This is the rear side of a removable frame that carries a pancake machine's lower belt, and 1,000 are needed a year. Measured from the drive drum's axis (x negative toward the idler drum, z up) and back from the rods' stop plane, it holds the drive axle (8 mm) at 0, 0, whose gear ends 32.5 mm back, the idler axle (8 mm) at x -505, whose drum ends 10 mm back, whose yoke ends 12 mm back and which moves 3 mm outward and 24 mm inward, a peel roller's 8 mm bush at 32, -22.4 and an M5 gear screw at 18.4, -30.9. Two 12 mm rods at x -102 and -400, z -9, meet the stop plane, a heater plug with M3 screws 48 mm apart is centred at -190, -7, each belt's tension loads its drive axle with 60 N over two rails, and the frame runs about 105 K hotter than the wall that holds the rods. Welded to the rail's front are the heater pan's flange, from z 4.5 up, and round each rod a 15 mm square channel with 1 mm walls.

The rail is a long strip with many located holes, so it is laser cut from 1.5 mm stainless 304 and joggled at both ends. Only the peel bush's hole is reamed afterwards, for its press fit.

The middle lies on the rods' stop plane. The drums and the idler's yoke end behind that plane, so the ears step back: 14 mm at the idler and 34.5 mm at the gear, which leaves 0.5 mm to the yoke and to the gear's hub.

The rod at x -102 has a round 12.2 mm hole and locates the frame. The other has a 13 x 12.2 mm slot, set 0.3 mm toward the first. Between them 298 mm of steel grows 0.54 mm over 105 K, and the slot gives 0.8 mm that way.

The idler's slot is 8.3 mm high and open at the end, with 3 mm to spare inward. A 36 x 10 mm window clears the plug's terminals, between two holes for M3 clinch nuts.

CAD program (CadQuery, mm):

```python
"""Lower rear rail. x and z start at the drive drum's axis; y runs back, and the rods' stop plane lies at y = 277."""

from math import acos, atan2, cos, degrees, hypot, radians, sin, tan
import cadquery as cq

TF = 1.5
MID = 166
M3_CLINCH = 4.2
SPAN, KEEL, EAR, LEVER = 505, 20, 16, 30
AXLE_D = 8
RAIL_Y, RAIL_TOP, IDLER_EAR_Y, GEAR_EAR_Y = 55, 8, 41, 311.5
CHANNEL, CHANNEL_WALL, CHANNEL_W = 15, 1, -9
CHANNEL_SHIFT = 0.3  # the left channel lies to the right of its rod, so that the hot frame has room to grow
ROD_D = 12
ROD_HOLE = ROD_D + 0.2
PLUG_X = -190
PLUG_W = -7
PLUG_WAY = (36, 10)  # keeps the rear rail clear of the plug's live terminal
CHANNEL_GAP, CHANNEL_X = 105, -102
LEVER_ARM = 24
LEVER_SLACK = -30
TAKE_UP, OVERRUN = 3, 3  # the idler's spare travel for a long or stretched belt; its slots' spare length at the slack end
PEEL_R = 39
PEEL_ANGLE = -35
BUSH_D = 8
DRUM_TEETH = 56
PEEL_TEETH = 16
PLUG_SCREWS = (-24, 24)


def polar(r, angle):
    return r * cos(radians(angle)), r * sin(radians(angle))


def toward(p, q, distance):
    k = distance / hypot(q[0] - p[0], q[1] - p[1])
    return p[0] + k * (q[0] - p[0]), p[1] + k * (q[1] - p[1])


def turn_at(a, p, b):
    """The angle by which a path turns left at p."""
    u, v = (p[0] - a[0], p[1] - a[1]), (b[0] - p[0], b[1] - p[1])
    return atan2(u[0] * v[1] - u[1] * v[0], u[0] * v[0] + u[1] * v[1])


def shifted(points, distance):
    """The path moved to its left; rounded corners stay concentric."""
    moved = []
    for k, p in enumerate(points):
        a, b = points[k - 1], points[(k + 1) % len(points)]
        first, last = k == 0, k == len(points) - 1
        heading = atan2(b[1] - p[1], b[0] - p[0]) if first else atan2(p[1] - a[1], p[0] - a[0])
        turn = 0 if first or last else turn_at(a, p, b)
        du, dv = polar(distance / cos(turn / 2), degrees(heading + turn / 2) + 90)
        moved.append((p[0] + du, p[1] + dv, *(r and r - distance * (1 if turn > 0 else -1) for r in p[2:])))
    return moved


def outline(path, points):
    """A polygon; a third number rounds that corner."""
    for k, p in enumerate(points):
        a, b, r = points[k - 1], points[(k + 1) % len(points)], p[2] if len(p) > 2 else 0
        half = abs(turn_at(a, p, b)) / 2
        start, end = toward(p, a, r * tan(half)), toward(p, b, r * tan(half))
        path = path.lineTo(*start) if k else path.moveTo(*start)
        if r:
            chord = ((start[0] + end[0]) / 2, (start[1] + end[1]) / 2)
            path = path.threePointArc(toward(p, chord, r / cos(half) - r), end)
    return path.close()


def folded(points, t):
    """The section of folded sheet: one face follows the points, and the metal lies to their left."""
    radii = [0, *(2 * t if turn_at(*points[k:k + 3]) > 0 else t for k in range(len(points) - 2)), 0]
    face = [(*p, r) for p, r in zip(points, radii)]
    return face + shifted(face, t)[::-1]


IDLER_TRAVEL = LEVER_ARM * (sin(radians(LEVER)) - sin(radians(LEVER_SLACK)))
IDLER_R = (DRUM_TEETH + PEEL_TEETH) / 2
IDLER_ANGLE = PEEL_ANGLE - degrees(acos((IDLER_R ** 2 + PEEL_R ** 2 - PEEL_TEETH ** 2) / (2 * IDLER_R * PEEL_R)))
PEEL, PEEL_IDLER = polar(PEEL_R, PEEL_ANGLE), polar(IDLER_R, IDLER_ANGLE)

idler = -SPAN
ear = [(idler - 12 - TAKE_UP, -KEEL, 15), (idler - 12 - TAKE_UP, EAR, 15), (idler + 52, EAR, 4), (idler + 62, RAIL_TOP)]
crown = 14
rise = [(-14, RAIL_TOP), (-7, crown, 4)]
nose = [(33, crown, 20), (39.5, -28, 7), (23, -39, 7), (9, -38, 5), (-6, -KEEL, 4)]
plan = [
    (45, GEAR_EAR_Y),
    (-40, GEAR_EAR_Y),
    (-66, 2 * MID - RAIL_Y),
    (idler + 90, 2 * MID - RAIL_Y),
    (idler + 67, 2 * MID - IDLER_EAR_Y),
    (idler - 20, 2 * MID - IDLER_EAR_Y),
]

strip = outline(cq.Workplane("XY", origin=(0, 0, -50)), folded(plan, TF)).extrude(100)

# The right rod locates gear and plug; the left one runs in a slot as long as its channel's bore.
left, right = (CHANNEL_GAP - SPAN + CHANNEL_SHIFT, CHANNEL_W), (CHANNEL_X, CHANNEL_W)
face = (
    outline(cq.Workplane("XZ", origin=(0, GEAR_EAR_Y + 1, 0)), ear + rise + nose)
    .extrude(GEAR_EAR_Y)
    .pushPoints([(idler, 0)])
    .slot2D(2 * (IDLER_TRAVEL + OVERRUN) + AXLE_D + 0.3, AXLE_D + 0.3)
    .cutBlind(GEAR_EAR_Y)
    .pushPoints([(0, 0)])
    .circle((AXLE_D + 0.3) / 2)
    .cutBlind(GEAR_EAR_Y)
    .pushPoints([PEEL])
    .circle(BUSH_D / 2)
    .cutBlind(GEAR_EAR_Y)
    .pushPoints([left])
    .slot2D(CHANNEL - 2 * CHANNEL_WALL, ROD_HOLE)
    .cutBlind(GEAR_EAR_Y)
    .pushPoints([right])
    .circle(ROD_HOLE / 2)
    .cutBlind(GEAR_EAR_Y)
    .pushPoints([PEEL_IDLER])
    .circle(5.1 / 2)
    .cutBlind(GEAR_EAR_Y)
    .pushPoints([(PLUG_X, PLUG_W)])
    .slot2D(*PLUG_WAY)
    .cutBlind(GEAR_EAR_Y)
    .pushPoints([(PLUG_X + dx, PLUG_W) for dx in PLUG_SCREWS])
    .circle(M3_CLINCH / 2)
    .cutBlind(GEAR_EAR_Y)
)

result = strip.intersect(face)
```
